Shaft of a brushless motor whose outer bell turns and carries a propeller. Heights in mm from the motor's mounting face.
- Two ball bearings, bore 5, stand at −1 to 4 and 16 to 21, with a 0.3 shim on the upper one. The shaft must slide out of them for service.
- The bell's cap has a 5.985 bore, up to its top face at 28.5. It turns with the shaft, which goes in from above.
- The propeller hub sits on that face, 12 thick, bore 5.05, with a pocket 8 across and 1.3 deep underneath.
- Lift pulls the cap up with 27 N. Drive torque goes from cap to hub directly.
- A fixed part begins at −3.0.
- 9,000 rpm, outdoors; 1,200 a year.

Since the torque bypasses it, the shaft only has to centre the bell and hold it down. Bearing journals want a hard, true surface that does not rust, so it is turned from 420 stainless, hardened to 50 HRC and ground.

The lower part is 4.99 mm and slides in both bearings. A shoulder at 21.3 rests on the shim. Above it a 6 mm seat is 0.015 tight in the cap, and ends under a collar 7.6 across and 1.2 high. Lift draws the cap against this collar, so the press fit does not carry the 27 N. The collar fits in the hub's pocket with 0.1 to spare in height.

Below the lower bearing a groove, 3.2 across and 0.65 wide, takes a retaining clip of 0.6. With the clip off, the bell lifts out. The end at −2.7 stays 0.3 clear of the fixed part. The top, 5 mm across, pilots the hub up to 40, just below its upper face.

A grinding wheel cannot leave a sharp inside corner: at the shoulder its radius of about 0.2 would hold the shim, bore 5.05, about 0.1 off. So the journal has a relief right below that shoulder, 0.5 wide and 0.1 deep, in which the wheel runs out. It is turned with a tool of at most 0.1 corner radius, so that its own corner stays inside the shim's bore. The upper bearing keeps 4.8 of its 5 on the journal.

CAD program (FreeCAD, mm):

```python
"""Motor shaft."""

import FreeCAD as App
import Part
from FreeCAD import Vector

LEAD_IN = 0.3
PILOT_H = 1
BASE_TOP = 21
CAP_TOP = 28.5
SHAFT_D = 5
SHAFT_SEAT_D = 6
SHAFT_FOOT = -2.7
SHAFT_TOP = 40
COLLAR_D = 7.6
COLLAR_H = 1.2
JOURNAL_D = SHAFT_D - 0.01  # slides in the bearings, so that the bell lifts out once its clip is off
SHIM_T = 0.3
SHOULDER_Z = BASE_TOP + SHIM_T
RELIEF_W = 0.5  # the grinding wheel runs out here, so that the shim lies flat on the shoulder
RELIEF_DEPTH = 0.1
CLIP_GROOVE_D = 3.2
CLIP_GROOVE_W = 0.65


def section(points):
    """The half section (radius, height) of a turned piece."""
    corners = [Vector(r, 0, z) for r, z in points]
    return Part.Face(Part.makePolygon(corners + corners[:1]))


r, seat, collar, pilot, groove = JOURNAL_D / 2, SHAFT_SEAT_D / 2, COLLAR_D / 2, SHAFT_D / 2, CLIP_GROOVE_D / 2
shaft = section([(0, SHAFT_FOOT), (r - LEAD_IN, SHAFT_FOOT), (r, SHAFT_FOOT + LEAD_IN), (r, -PILOT_H - CLIP_GROOVE_W), (groove, -PILOT_H - CLIP_GROOVE_W),
                 (groove, -PILOT_H), (r, -PILOT_H), (r, SHOULDER_Z - RELIEF_W), (r - RELIEF_DEPTH, SHOULDER_Z - RELIEF_W),
                 (r - RELIEF_DEPTH, SHOULDER_Z), (seat, SHOULDER_Z), (seat, CAP_TOP), (collar, CAP_TOP), (collar, CAP_TOP + COLLAR_H),
                 (pilot, CAP_TOP + COLLAR_H), (pilot, SHAFT_TOP - LEAD_IN), (pilot - LEAD_IN, SHAFT_TOP), (0, SHAFT_TOP)]).revolve(Vector(0, 0, 0), Vector(0, 0, 1), 360)

result = shaft
Part.show(result)
```
